Close the open end of a robot arm's elbow hub. Cables pass through this hub, and its fixing screws are reached from the same end.

The end face is flat and at least 72 mm across. Centred in it is a 44 mm bore. Round that lie seven blind holes of 8.5 mm, drilled to save weight, with their centres 27.5 mm from the middle. Clear of them, four M3 threads lie on a 56 mm circle, 90° apart.

The open end faces away from the robot's lower link, but it swings past door frames, so keep the cover low. Jets of water must stay out of the bore, and dirt out of the small holes. It is opened only to rewire the arm. Yearly number: 40.

A flat disc is enough, since nothing stands out of the bore. It is laser-cut from 2 mm 6061-T6: stiff between screws about 40 mm apart, and low enough to swing past its surroundings.

Its diameter follows from the small holes. Their outer edges lie at 27.5 + 4.25 = 31.75 mm from the middle. A disc of 68 mm covers them with 2.25 mm of land for a bead of soft sealant. The screw holes lie inside this bead, so each gets its own ring of sealant between lid and hub; without it, water would pass under the screw heads into the bore. The disc also stays at least 2 mm inside the hub's rim, so a scrape along the hub does not catch the lid's edge.

The four holes are 3.4 mm, a free fit for M3. They are evenly spaced, so the lid goes on in any of four positions.

CAD program (build123d, mm):

```python
"""Hub lid."""

import math
from build123d import *

CLEAR = {2: 2.4, 2.5: 2.9, 3: 3.4, 4: 4.5, 5: 5.5, 6: 6.6, 8: 9}
HUB_BARREL_D = 72
LID_T = 2
TOP = Plane.XY
CENTRE = ((0, 0),)
CUT = Mode.SUBTRACT


def polar(r, angle):
    return r * math.cos(math.radians(angle)), r * math.sin(math.radians(angle))


def circle_of(d, count, start=0, about=(0, 0)):
    return shifted([polar(d / 2, start + 360 * k / count) for k in range(count)], about)


def shifted(points, by):
    return [(u + by[0], v + by[1], *rest) for u, v, *rest in points]


def boss(d, a, b, at=CENTRE, on=TOP, mode=Mode.ADD):
    with Locations(*[Location(on) * Pos(u, v, (a + b) / 2) for u, v in at]):
        Cylinder(d / 2, abs(b - a), mode=mode)


def bore(d, a, b, at=CENTRE, on=TOP):
    boss(d, a, b, at, on, CUT)


with BuildPart() as lid:
    boss(HUB_BARREL_D - 4, 0, LID_T)
    bore(CLEAR[3], 0, LID_T, circle_of(56, 4, 45))

result = lid.part
```
